Wrist body of a robot arm; it bends in a fork and carries the tool's drive. Datum: wrist centre, x toward the tool, y left along the bending axis.

- Left: a reducer drives it. The output face is at y 19, rim 48 mm, eight M3 threads on a 36 circle; the reducer's body is 56 mm.
- Right: a bearing cartridge seats at y -28, pilot 42 mm, four M3 screws on a 49 circle.
- Front: the tool's reducer seats at x 52. Flange 70 mm, body 56 mm and 7 deep, eight M3 screws on a 63 circle. The tool flange turns from x 71.
- Inside: two greased bevel gears, 21.4 mm across, mesh at the centre.
- Fork: round bosses, 80 mm across, stand 60 apart; beyond them the cheeks are 82 apart. Behind the bosses each cheek has a rib, and these are 64 apart: 14 high from x -38 to -47, then widening to 59 at x -88.
- End stop: a 24 mm rubber tube lies across the fork at x -73.4, to be met at 136° either way.
- Zeros: a 4 mm pin in the left cheek's rim, at x 38.1 and z 22, sets the bend; a 3 mm pin in a notch at the top of the tool flange's rim sets the turn.
- Loads: 34 N m bending drive, 30 N m tool drive, 8 kg at x 80.
- 600 a year.

Bores from three sides crowd into one compact body, so it is an A356 sand casting, milled from three sides.

The flanks lie 56 mm apart, which leaves 2 mm to each boss. The head in front is round, 78 mm across. That size follows from the stop: at 136° the tube's axis is 73.4 × sin 136° = 51 mm from the head's axis, and 51 - 12 = 39 mm. It also clears the cheeks by 2 mm and, being round, their ribs by just over 4 mm at 136°, and leaves 3.5 mm of wall round the front recess.

A 5 mm wall at y 14 to 19 is clamped to the driving output. Its screws go in through the 42 mm bore from the right before the cartridge closes it; their heads span 41.5 mm, so they just pass. A 24 mm bore joins the front seat to the gear room and lets the 21.4 mm gear through.

A plugged M5 port below takes the grease. A reamed hole in the left flank and a notch in the front rim set the two zeros.

CAD program (CadQuery, mm):

```python
"""Arm 5."""

import math
import cadquery as cq

DRAFT = 1.0  # degrees, from the parting plane of each casting
LEAD_IN = 0.5  # chamfer of a fit
PITCH = {3: 0.5, 5: 0.8}
TAP_DRILL = {3: 2.5, 5: 4.2}
CLEARANCE = {3: 3.4}


def polar(r, angle, centre=(0, 0)):
    return centre[0] + r * math.cos(math.radians(angle)), centre[1] + r * math.sin(math.radians(angle))


NOSE_R = 44
ARM5_R, ARM5_TAPER, HEAD_R, J5_ZERO = 36, 14, 39, 30  # the wrist's round back, the slope of its neck, and its head; the heading of its zero pin
ARM5_HALF, HEAD_REAR, HEAD_FRONT = 28, 42, 70
J5_FACE, J5_WALL = 19, 5
J6_SEAT = 52
CARTRIDGE_PILOT = 42
R5_BODY, R5_OUT_D, R5_OUT_PCD, R5_OUT_COUNT = 56, 48, 36, 8
R6_OD, R6_BODY, R6_DEPTH, R6_PCD, R6_COUNT = 70, 56, 7, 63, 8
GREASE_PORT = (18, 9, -33.5)  # the mitre gears run in 15 g of NLGI 1 lithium gear grease, put in and renewed here


def tapped(face, pcd, count, d, depth):
    """A ring of tapped holes, with their tap drill running on below the thread."""
    thread = face.polarArray(pcd / 2, 180 / count, 360, count).circle(d / 2).extrude(-depth)
    drill = face.polarArray(pcd / 2, 180 / count, 360, count).circle(TAP_DRILL[d] / 2).extrude(-depth - 2.5 * PITCH[d])
    return thread.union(drill)


# the casting
top, bottom = polar(ARM5_R, 90 - ARM5_TAPER), polar(ARM5_R, ARM5_TAPER - 90)
neck = (
    cq.Workplane("XZ")
    .moveTo(*top)
    .threePointArc((-ARM5_R, 0), bottom)
    .lineTo(*polar(36, ARM5_TAPER, bottom))
    .lineTo(*polar(36, -ARM5_TAPER, top))
    .close()
    .extrude(ARM5_HALF - 0.5, taper=DRAFT)
    .mirror("XZ", union=True)
)
boss = cq.Workplane("XZ").circle(ARM5_R - 1.5).extrude(ARM5_HALF, taper=DRAFT).mirror("XZ", union=True)
head = (
    cq.Workplane("XY")
    .polyline([(HEAD_REAR - 3, 0), (HEAD_REAR + 0.5, HEAD_R), (HEAD_FRONT, HEAD_R), (HEAD_FRONT, 0)])
    .close()
    .revolve(360, (0, 0, 0), (1, 0, 0))
    .faces("%CYLINDER")
    .edges("<X")
    .fillet(2)
)
blank = neck.union(boss).union(head)

# the bores, each with its steps and lead-in
r = R5_OUT_D / 2
j5_bore = (
    cq.Workplane("XY")
    .polyline([
        (0, J5_FACE), (r, J5_FACE), (r, J5_FACE + 3 - LEAD_IN), (r + LEAD_IN, J5_FACE + 3),
        (R5_BODY / 2 + 1, J5_FACE + 3), (R5_BODY / 2 + 1, ARM5_HALF + 1), (0, ARM5_HALF + 1),
    ])
    .close()
    .revolve(360, (0, 0, 0), (0, 1, 0))
)
r = CARTRIDGE_PILOT / 2
cartridge_bore = (
    cq.Workplane("XY")
    .polyline([
        (0, J5_FACE - J5_WALL), (r, J5_FACE - J5_WALL), (r, -ARM5_HALF + LEAD_IN),
        (r + LEAD_IN + 1, -ARM5_HALF - 1), (0, -ARM5_HALF - 1),
    ])
    .close()
    .revolve(360, (0, 0, 0), (0, 1, 0))
)
r = R6_BODY / 2
j6_floor = J6_SEAT - R6_DEPTH - 0.5
j6_bore = (
    cq.Workplane("XY")
    .polyline([
        (13, 0), (13, 12), (j6_floor, 12), (j6_floor, r), (J6_SEAT - LEAD_IN, r), (J6_SEAT, r + LEAD_IN),
        (J6_SEAT, (R6_OD + 1) / 2), (HEAD_FRONT + 1, (R6_OD + 1) / 2), (HEAD_FRONT + 1, 0),
    ])
    .close()
    .revolve(360, (0, 0, 0), (1, 0, 0))
)

# a pin laid in the notches of both links sets a joint's zero
j6_zero = (
    cq.Workplane("YZ", origin=(HEAD_FRONT - 4, 0, 0))
    .center(0, HEAD_R + 1)
    .slot2D(6, 3, 90)
    .extrude(5)
)
j5_zero = cq.Workplane("XZ", origin=(0, ARM5_HALF, 0)).moveTo(*polar(NOSE_R, J5_ZERO)).circle(2).extrude(5)

# the screw holes and the grease port
j5_output_holes = (
    cq.Workplane("XZ", origin=(0, J5_FACE, 0))
    .polarArray(R5_OUT_PCD / 2, 180 / R5_OUT_COUNT, 360, R5_OUT_COUNT)
    .circle(CLEARANCE[3] / 2)
    .extrude(J5_WALL)
)
cartridge_holes = tapped(cq.Workplane("XZ", origin=(0, -ARM5_HALF, 0)), 49, 4, 3, 7)
j6_holes = tapped(cq.Workplane("YZ", origin=(J6_SEAT, 0, 0)), R6_PCD, R6_COUNT, 3, 6.8)
grease_drill = cq.Workplane("XY", origin=GREASE_PORT).circle(TAP_DRILL[5] / 2).extrude(30)
grease_thread = cq.Workplane("XY", origin=GREASE_PORT).circle(5 / 2).extrude(9)

result = (
    blank
    .cut(j5_bore)
    .cut(cartridge_bore)
    .cut(j6_bore)
    .cut(j6_zero)
    .cut(j5_output_holes)
    .cut(j5_zero)
    .cut(cartridge_holes)
    .cut(j6_holes)
    .cut(grease_drill)
    .cut(grease_thread)
)
```
